Paper in a thermal printer comes forward off its roll, turns back just behind the door and runs to the platen. Design what it turns round. The same part sets the distance between the printer's two side plates at their lower front.

- Side plates: 8 mm thick, to stand 114 mm apart. The platen between them is 113.8 mm long and must keep turning freely. Each plate has one hole for an M3 × 16 screw from outside.
- Datum: the axis through those holes. The door's inner face is 10.5 mm ahead of it, with two screw heads 2.4 mm high at that level, the paper chute begins 4.5 mm behind, and the paper bed's flanges end 4.5 mm above.
- Paper: 110 mm wide, sliding at 25 mm/s.
- Load: with a jammed roll the drive can pull 0.54 N·m / 8 mm = 68 N, so up to 135 N on this part.

Users touch it while loading paper. 60 a year, for dry indoor use.

A plain round rod guides the paper and spaces the plates at once. I take 8 mm bright bar of 303 stainless, which cuts freely, does not rust under fingers and is smooth enough for paper as it comes.

The length is what needs care. The platen has only 0.2 mm of end play, so a rod that much too short could pinch it. Both ends are therefore faced, to 114 ±0.05 mm, which takes at most 0.05 mm of that play. The general tolerance of ±0.3 mm could take it all.

Each end is tapped M3. The screw goes 8 mm in and the thread 9 mm, so it clamps before it bottoms. The ends have 0.4 mm chamfers.

At 8 mm across, 0.5 mm remains to the chute and to the bed, and 4.1 mm to the door's screw heads for the paper. With a jammed roll the rod sees 135 × 114 / 8 / 50 mm³ = 38 MPa and bends less than 0.1 mm, so the paper still runs straight.

The model, in FreeCAD:

```python
"""Guide rod."""

import FreeCAD as App
import Part
from FreeCAD import Vector

RIGHT = Vector(1, 0, 0)
SIDES = (-1, 1)

PITCH = {2: 0.4, 2.5: 0.45, 3: 0.5, 4: 0.7, 5: 0.8, 6: 1, 8: 1.25, 10: 1.5, 16: 2}
CHEEK_IN = 57
CHEEK_T = 8
CHEEK_OUT = CHEEK_IN + CHEEK_T
LEAD_IN = 0.4
GUIDE_D = 8
TIE_SCREW_D, TIE_SCREW_LENGTH = 3, 16


def drill(piece, d, depth):
    """Holes into both ends, down from the faces under the screws' heads."""
    holes = [Part.makeCylinder(d / 2, depth, RIGHT * (s * CHEEK_OUT), RIGHT * -s) for s in SIDES]
    return piece.cut(holes)


def tap_blind(piece, d, length):
    """The thread goes two pitches past the screw, the core hole five."""
    pitch = PITCH[d]
    piece = drill(piece, d, length + 2 * pitch)
    return drill(piece, d - pitch, length + 5 * pitch)


guide = Part.makeCylinder(GUIDE_D / 2, 2 * CHEEK_IN, RIGHT * -CHEEK_IN, RIGHT)
guide = guide.makeChamfer(LEAD_IN, [e for e in guide.Edges if isinstance(e.Curve, Part.Circle)])
guide = tap_blind(guide, TIE_SCREW_D, TIE_SCREW_LENGTH)

result = guide
Part.show(result)
```
